One of two arms that hold a patient's pelvic belt in a walking trainer, this one on the right. It slides sideways on two level steel bars of 25 mm diameter. The rear bar's axis is the datum, and the other is 68 mm ahead. On the rear bar it runs on a plastic guide with a 30 mm spigot, 18 mm long, and a flange with three M3 screws on a 41 mm circle; an M6 knob screw from below fixes its place. The belt's cleats sit on the outer face, 113 mm above the datum, in three pairs of M5 screws: the pairs are centred 222, 286 and 350 mm behind it, with 34 mm between the screws. They pull down with up to 1,200 N, when a patient falls to this side, and sideways with 300 N. Patients touch the arm. Make 80 a year on a mill with 600 mm travel.

The arm is a flat shape with holes in two directions, so at 80 a year it is milled from 6061-T6 plate. At about 500 mm it fits the machine's travel.

Sideways load decides the thickness. At 18 mm, 300 N at the cleats bend it by about 1.1 mm; at 10 mm it would be over 6 mm. Downward load is easy, as the neck ahead of the cleats is about 63 mm deep and sees under 25 MPa. The 18 mm also matches the guide's spigot.

The guide's 30 mm hole is over the rear bar. The front bar passes through a plain 25.2 mm hole, where 1,200 x 286 / 68 = 5,050 N press with 11 MPa. The load sits on top of the rear bar, so the knob's M6 thread from below bears none of it. The cleat threads are blind, 11 mm deep, so the patient's side stays smooth, and all outer edges are rounded by 3 mm.

CAD program (CadQuery, mm):

```python
"""Right arm. X points forward, Y to the patient's left, Z up. The origin is 220 mm behind the rear bar's axis and level with it, in the middle of the arm's thickness; the outer face is at -Y."""

import math
import cadquery as cq

SIDES = (1, -1)  # left, right
PITCH = {2: 0.4, 3: 0.5, 4: 0.7, 5: 0.8, 6: 1, 8: 1.25, 10: 1.5, 12: 1.75, 16: 2}  # ISO 261 coarse
CROSS_X = (220, 288)
CROSS_D = 25
ARM_T = 18
ARM_EDGE = 3
ARM_TIP, ARM_BACK, ARM_CREST, ARM_BROW, ARM_NOSE = (-170, 128, 73), (-50, 131), (164, 119), (240, 74), (334, 2)
ARM_LOW, ARM_HEEL, ARM_THROAT, ARM_BELLY = -33, 207, (106, 61), (-27, 69)
GUIDE_BODY = 32
GUIDE_PCD = 41
CLEAT_X = -66
CLEAT_STEP = 64
CLEAT_Z = 113
CLEAT_HOLES = 34


def inward(p, start, end, via):
    """The distance of p inside a side of the outline, and the side's inward normal there."""
    a, b = cq.Vector(*start), cq.Vector(*end)
    if via is None:
        along = (b - a).normalized()
        normal = cq.Vector(-along.y, along.x)
        return (p - a).dot(normal), normal
    v = cq.Vector(*via)
    arc = cq.Edge.makeThreePointArc(a, v, b)
    bulge = math.copysign(1, (v - a).cross(b - v).z)
    to_center = arc.arcCenter() - p
    return bulge * (arc.radius() - to_center.Length), to_center.normalized() * bulge


def rounding(corner, radius, before, after):
    """The start, middle and end of the arc that rounds a corner between two sides."""
    p = cq.Vector(*corner)
    for _ in range(20):
        (d1, n1), (d2, n2) = inward(p, *before), inward(p, *after)
        turn = n1.cross(n2).z
        r = math.copysign(radius, turn)
        e1, e2 = r - d1, r - d2
        p = p + cq.Vector((e1 * n2.y - e2 * n1.y) / turn, (e2 * n1.x - e1 * n2.x) / turn)
    return p - n1 * r, p + (cq.Vector(*corner) - p).normalized() * radius, p - n2 * r


def outline(plane, corners):
    """A closed wire through corners (point, radius, via); via is a point that the arc to the next corner passes through."""
    points, radii, vias = zip(*corners)
    n = len(corners)
    sides = [(points[i], points[(i + 1) % n], vias[i]) for i in range(n)]
    arcs = [rounding(points[i], radii[i], sides[i - 1], sides[i]) for i in range(n)]
    wire = plane.moveTo(arcs[-1][2].x, arcs[-1][2].y)
    for i, (start, middle, end) in enumerate(arcs):
        via = vias[i - 1]
        wire = wire.threePointArc(via, start) if via else wire.lineTo(start.x, start.y)
        wire = wire.threePointArc(middle, end)
    return wire.close()


def polar(r, angle, about=(0, 0)):
    return (about[0] + r * math.cos(math.radians(angle)), about[1] + r * math.sin(math.radians(angle)))


def tapped(body, points, m, depth):
    """Blind threads, with the tap drill's run-out under them."""
    body = body.pushPoints(points).hole(m, depth)
    return body.pushPoints(points).hole(round(m - PITCH[m], 1), depth + 2 * PITCH[m])


CLEAT_SCREWS = [CLEAT_STEP * k + s * CLEAT_HOLES / 2 for k in (-1, 0, 1) for s in SIDES]
GUIDE_SCREWS = [polar(GUIDE_PCD / 2, 120 * k) for k in range(3)]

tip, high, low = ARM_TIP
corners = [
    ((tip, low), 5, ARM_BELLY),
    (ARM_THROAT, 12, None),
    ((ARM_HEEL, ARM_LOW), 14, None),
    ((ARM_NOSE[0] - 14, ARM_LOW), 18, None),
    (ARM_NOSE, 18, ARM_BROW),
    (ARM_CREST, 14, ARM_BACK),
    ((tip, high), 5, None),
]

arm = (
    outline(cq.Workplane("XZ", origin=(0, ARM_T / 2, 0)), corners)
    .extrude(ARM_T)
    .faces("|Y")
    .edges()
    .fillet(ARM_EDGE)
)

# the load sits on top of the rear bar, so the knob below bears none of it
arm = arm.copyWorkplane(cq.Workplane("XY", origin=(CROSS_X[0], 0, 0))).pushPoints([(0, 0)]).hole(6, -ARM_LOW)

arm = (
    arm.copyWorkplane(cq.Workplane("XZ", origin=(0, -ARM_T / 2, 0)))
    .pushPoints([(CROSS_X[0], 0)])
    .hole(GUIDE_BODY - 2)
    .pushPoints([(CROSS_X[1], 0)])
    .hole(CROSS_D + 0.2)
)
arm = tapped(arm, [(CROSS_X[0] + x, z) for x, z in GUIDE_SCREWS], 3, 9)
arm = tapped(arm, [(CLEAT_X + x, CLEAT_Z) for x in CLEAT_SCREWS], 5, 11)

result = arm
```
